Three upright partition frames stand across a pallet vehicle. Their tops need tying together lengthwise, once on each side, so that they share the push of a leaning stack. That makes 60 ties a year.

From the front frame's centre, the others are 1,151 and 2,321 mm behind. Each frame ends in a post 38.1 mm wide across the vehicle and 76.2 mm along it, with its top 2,175 mm above the floor. Into each post goes an 8 mm thick plate, 68 mm long, which meets the tie's underside 13 mm outboard of the post's centre line.

Loads pass underneath, so nothing may hang below the post tops between frames. A navigation scanner looks across from 2,230 mm upward. Expect 333 N along the tie, and 500 N down in the middle of a span when somebody pulls on it.

Only 55 mm lies between the post tops and the scanner's view, so the tie must be low yet stiff enough for a hand's pull. Box tube of 38.1 × 25.4 × 2 mm in S235, laid flat, stands 25.4 mm high and leaves almost 30 mm below the view.

It is as wide as the posts, so the sides are flush, and its flat underside gives the three plates a place to be welded. A length of 2,397 mm brings both ends level with the outer faces of the end posts. One piece over all three frames needs no joint at the middle one.

For 500 N in the middle of the 1,170 mm span, the moment is at most 146 N m. The tube's section modulus is about 1,820 mm³, so the stress is 80 MPa. The 333 N along it is slight by comparison. Two square saw cuts are the only shaping; it is coated after welding.

The model, in FreeCAD:

```python
"""Top rail. z runs to the rear from its front end, 38.1 mm ahead of the front frame's centre; x runs across the vehicle, y down."""

import FreeCAD as App
import Part
from FreeCAD import Vector

DIVIDER_Y = 2040
BAY_PITCH = 1170
PARTITIONS = (889, DIVIDER_Y, DIVIDER_Y + BAY_PITCH)
POST, RAIL = (38.1, 76.2, 2, 3), (38.1, 25.4, 2, 3)  # box tube: across, along or high, wall, corner


def rounded_bar(wide, high, r, length):
    bar = Part.makeBox(wide, high, length, Vector(-wide / 2, -high / 2, 0))
    return bar.makeFillet(r, [e for e in bar.Edges if e.BoundBox.ZLength > length / 2])


def tube(wide, high, wall, r, length):
    outer = rounded_bar(wide, high, r, length)
    inner = rounded_bar(wide - 2 * wall, high - 2 * wall, r - wall, length)
    return outer.cut(inner)


TOP_RAIL_Y = (PARTITIONS[0] - POST[1] / 2, PARTITIONS[2] + POST[1] / 2)

rail = tube(*RAIL, TOP_RAIL_Y[1] - TOP_RAIL_Y[0])

result = rail
Part.show(result)
```
